Design the front body of an RJ45 keystone jack, 1,000,000 a year, flame class V-0. Measure from the centre of its 14.5 × 16 mm face: y rearward, z up.

- Panel: 1.5 to 2 mm thick, front at y 8.3, opening 14.7 wide, lower edge at z −8. Another piece latches the top.
- Plug: cavity 11.9 × 6.8, floor at z −4, tab down; the catch holds 49 N.
- Contact carrier: x ±6, y 7.5 to 12.7, z 3.9 to 6.9, lifted with 16 N.
- Eight springs, 0.48 wide at 1.02 pitch, sloping down at 23° to tips at y 10.2, z 0.4. Keep them apart.
- Board: 12 × 13.8, y 12.7 to 14.3.
- Terminal block: face at y 14.3, spigot 8 wide at z −7 to −7.9 reaching y 13.2. Its spring arms, outer faces at x ±7.15, carry barbs to x ±7.85, z ±2.25, with rear faces at y 14.5.

Everything inside enters from the rear, so I mould the body in PC-ABS V0 along the plug's axis, with a core from behind and slides for the sides and underside.

The core forms the plug's catch: two shoulders 1.7 mm behind the face, between notches 6.3 and 4.06 mm wide. They offer 2 × 1.12 × 0.95 mm, so 49 N makes 23 MPa with full contact. Steps at y 7.8 stop the plug's body.

A comb behind the plug has 0.6 mm slots for the 0.48 mm springs. Its teeth are only 1 mm high, so that they fill. The carrier slides between rails and a roof, which takes its lift.

Underneath, a ramp ends at y 8.3 and a rib starts at y 10.4; the panel's edge sits between them, and side lugs at y 10.4 stop the jack from behind. Windows in the side plates end at y 14.5 and catch the barbs. Four pips, 0.14 mm high in a 0.1 mm gap, crush and take up the end play.

CAD program (FreeCAD, mm):

```python
"""Housing."""

import FreeCAD as App
import Part
from FreeCAD import Vector
from math import cos, radians, sin, tan

DRAFT = 0.5
LEAN = tan(radians(DRAFT))
WALL = 1.1
PLAY = 0.1
FIT = 0.2  # between two mouldings, where a catch must still click in or a piece still slide
FACE_W, FACE_H = 14.5, 16  # keystone face
HOUSING_END, EDGE_R = 14.2, 0.35
FLARE_Y, FLARE_Z = 12.4, -9.6
RIM_W, RIM_Y, RIM_Z = 10.8, (13.9, 15.2), 9.2
LABEL_W, LABEL_Z, LABEL_DEPTH = 12.9, (4.1, 7.2), 0.3
JACK_W, JACK_H, JACK_FLOOR = 11.9, 6.8, -4  # RJ45 jack, IEC 60603-7
JACK_ROOF = JACK_FLOOR + JACK_H
NOTCHES = [(6.3, -5.9), (4.06, -6.85)]  # RJ45 latch slots: width, floor
CATCH_Y, LEAD_IN = 1.7, 0.3  # RJ45 catch, which ends at most 2.4 behind the face
PLUG_STOP, STOP_X, STOP_Z = CATCH_Y + 6.1, 5.1, -1.4  # RJ45 plug body, 5.89 from its latch shoulder
COMB_Y, COMB_SLOT, TOOTH_H = PLUG_STOP + 1.5, 0.6, 1  # RJ45 plug, whose blades' end may stand 1.45 ahead of its body
ROOM_X, ROOM_Z, LEDGE_Z, LEDGE_END = 6.1, 7, -5.6, 9.6
BROW_T, RAIL_X, RAIL_Z = 1.3, 4.4, 3.8
PANEL_Y = (8.3, 10.4)  # keystone panel, 1.5 to 2 thick with a hole of 14.7 x 19.3, between wedge and lugs
RAMP_W, RAMP_H = 10, 1.3  # keystone ramp underneath, and a rib behind the panel's edge
PIP_X, PIP_Z, PIP_D, PIP_CRUSH = 6.7, 6, 0.7, 0.04
NOSE_Y, HALF_W = 5.8, 8.5
LUG_Z, LUG_BEVEL, PLATE_Y = (3.5, 5.9), 1.2, 11.9
TAB_ROOT, TAB_END = (13.7, 3.55), (15.9, 2.3)
WINDOW_Y, WINDOW_Z = (13, 14.5), 2.3
BLOCK_Y = HOUSING_END + PLAY  # the block's face, on the housing's pips
BOARD_T = 1.6
BOARD_Y = BLOCK_Y - BOARD_T
PITCH = 1.02
SPRING_T = 0.5
PIN_X = [(i - 3.5) * PITCH for i in range(8)]
LOOP_Y = 1.7
BEAM_Z = 4
BEAM_L = 9.2
BEAM_ANGLE = 23
BEAM_TIP = (LOOP_Y + BEAM_L * cos(radians(BEAM_ANGLE)), BEAM_Z - BEAM_L * sin(radians(BEAM_ANGLE)))
SPIGOT_W, SPIGOT_Z, SPIGOT_L = 8, 7.9, 1.1


def block(half, y0, y1, z0, z1):
    """A box that reaches half its width to either side."""
    return Part.makeBox(2 * half, y1 - y0, z1 - z0, Vector(-half, y0, z0))


def tapered(half, y0, y1, z0, z1, draft=DRAFT):
    """A block of the given size at y0, which narrows towards y1."""
    inset = abs(y1 - y0) * tan(radians(draft))
    front, rear = sorted([(y0, half, z0, z1), (y1, half - inset, z0 + inset, z1 - inset)])
    ya, half_a, floor_a, roof_a = front
    yb, half_b, floor_b, roof_b = rear
    return Part.makeWedge(-half_a, ya, floor_a, floor_b, -half_b, half_a, yb, roof_a, roof_b, half_b)


def outline(x0, x1, *corners):
    """A polygon seen from the side, extruded from x0 to x1; a third number rounds that corner."""
    points = [Vector(x0, c[0], c[1]) for c in (*corners, corners[0])]
    solid = Part.Face(Part.makePolygon(points)).extrude(Vector(x1 - x0, 0, 0))
    for u, v, r in (c for c in corners if len(c) == 3):
        middle = Vector((x0 + x1) / 2, u, v)
        solid = solid.makeFillet(r, [e for e in solid.Edges if e.CenterOfMass.isEqual(middle, 1e-5)])
    return solid


def up_and_down(half):
    """The corners of an upper half, followed by their mirror image."""
    return [*half, *[(u, -v, *r) for u, v, *r in reversed(half)]]


def plug_room():
    """The RJ45 cavity, of the standard's size at the comb; the plug's body stops on the step at its foot."""
    grow = COMB_Y * LEAN
    room = tapered(JACK_W / 2 + grow, 0, COMB_Y, JACK_FLOOR - grow, JACK_ROOF + grow)
    return room.cut(block(HALF_W, PLUG_STOP, COMB_Y, LEDGE_Z, STOP_Z))


def comb():
    """A bar behind the plug. The springs' tips press on the floors of its slots, and the plug's own slots guide them while it lifts them."""
    floor, top = -SPRING_T / 2, TOOTH_H - SPRING_T / 2
    half = COMB_SLOT / 2
    points = [(-ROOM_X, LEDGE_Z), (-ROOM_X, top)]
    for x in PIN_X:
        points += [(x - half - 0.08, top), (x - half, top - 0.2), (x - half, floor),
                   (x + half, floor), (x + half, top - 0.2), (x + half + 0.08, top)]
    points += [(ROOM_X, top), (ROOM_X, LEDGE_Z)]
    along = Vector(0, cos(radians(BEAM_ANGLE)), -sin(radians(BEAM_ANGLE)))
    up = Vector(0, sin(radians(BEAM_ANGLE)), cos(radians(BEAM_ANGLE)))
    start = Vector(0, *BEAM_TIP) - along * BEAM_L
    profile = Part.makePolygon([start + Vector(u, 0, 0) + up * v for u, v in (*points, points[0])])
    bar = Part.Face(profile).extrude(along * (2 * BEAM_L))
    return bar.common(block(ROOM_X, COMB_Y, COMB_Y + WALL, STOP_Z + FIT, JACK_ROOF))


x, z = FACE_W / 2, FACE_H / 2
housing = outline(-x, x, (0, -z), (FLARE_Y, -z), (HOUSING_END, FLARE_Z), (HOUSING_END, z + HOUSING_END * LEAN), (0, z))
housing = housing.makeFillet(EDGE_R, [
    e for e in housing.Edges
    if e.CenterOfMass.y < HOUSING_END - PLAY and abs(e.CenterOfMass.y - FLARE_Y) > PLAY
])

# rim under the latch
housing = housing.fuse(
    outline(-RIM_W / 2, RIM_W / 2,
            (RIM_Y[0], ROOM_Z), (RIM_Y[1], ROOM_Z), (RIM_Y[1], RIM_Z), (RIM_Y[0], RIM_Z, 0.6))
)

# fixed ramp, and the rib about which the jack is swung into the panel
housing = housing.fuse(
    outline(-RAMP_W / 2, RAMP_W / 2,
            (NOSE_Y, -z), (PANEL_Y[0] - 0.5, -z - RAMP_H), (PANEL_Y[0], -z - RAMP_H), (PANEL_Y[0], -z))
).fuse(
    outline(-RAMP_W / 2, RAMP_W / 2,
            (PANEL_Y[1], -z), (PANEL_Y[1] + 0.4, -z - RAMP_H), (PANEL_Y[1] + WALL, -z - RAMP_H), (PANEL_Y[1] + WALL, -z))
)

# side plates with the stop lugs
plate = up_and_down([(PLATE_Y, LUG_Z[0]), (PANEL_Y[1], LUG_Z[0], 0.3), (PANEL_Y[1], LUG_Z[1] - LUG_BEVEL, 0.8),
                     (PANEL_Y[1] + LUG_BEVEL, LUG_Z[1], 1.2), (TAB_ROOT[0], LUG_Z[1], 0.3), TAB_ROOT, TAB_END])
for start, end in ((x, HALF_W), (-HALF_W, -x)):
    housing = housing.fuse(outline(start, end, *plate))
housing = housing.removeSplitter()
housing = housing.makeFillet(0.2, [e for e in housing.Edges if abs(e.CenterOfMass.x) > HALF_W - PLAY])

# windows for the block's barbs
housing = housing.cut(block(HALF_W, *WINDOW_Y, -WINDOW_Z, WINDOW_Z))

housing = housing.cut(tapered(LABEL_W / 2, 0, LABEL_DEPTH, *LABEL_Z, draft=10))
housing = housing.cut(plug_room())

# the plug's latch catches behind the shoulders between these slots
for width, floor in NOTCHES:
    housing = housing.cut(block(width / 2, 0, CATCH_Y, floor, 0))
housing = housing.removeSplitter()
mouth = App.BoundBox(-x + 0.8, -PLAY, -z + 0.8, x - 0.8, PLAY, JACK_ROOF + 0.4)
housing = housing.makeChamfer(LEAD_IN, [e for e in housing.Edges if mouth.isInside(e.BoundBox)])

rooms = [(CATCH_Y, ROOM_X, -ROOM_Z, LEDGE_Z), (CATCH_Y, NOTCHES[0][0] / 2 + PLAY, LEDGE_Z - 1, 0),  # under and between the ledges
         (BROW_T, ROOM_X, RAIL_Z, ROOM_Z), (CATCH_Y, RAIL_X, 0, RAIL_Z + 1),  # above and between the rails
         (PLUG_STOP, STOP_X, JACK_FLOOR - PLAY, RAIL_Z + 1), (LEDGE_END, STOP_X, LEDGE_Z - 1, 0),  # for the plug's nose and the contacts' tails
         (BOARD_Y - PLAY, ROOM_X, -ROOM_Z, ROOM_Z),  # for the board
         (BLOCK_Y - SPIGOT_L - PLAY, (SPIGOT_W + PLAY) / 2, -SPIGOT_Z - PLAY / 2, 0)]  # for the block's spigot
for front, half, floor, roof in rooms:
    housing = housing.cut(tapered(half, HOUSING_END, front, floor, roof))
housing = housing.fuse(comb())

# pips that crush, and keep the block tight on its barbs
pip_h = PLAY + PIP_CRUSH
housing = housing.multiFuse([
    Part.makeCone(PIP_D / 2, PIP_D / 2 - pip_h, pip_h, Vector(px, HOUSING_END, pz), Vector(0, 1, 0))
    for px in (-PIP_X, PIP_X) for pz in (-PIP_Z, PIP_Z)
])

result = housing.removeSplitter()
Part.show(result)
```
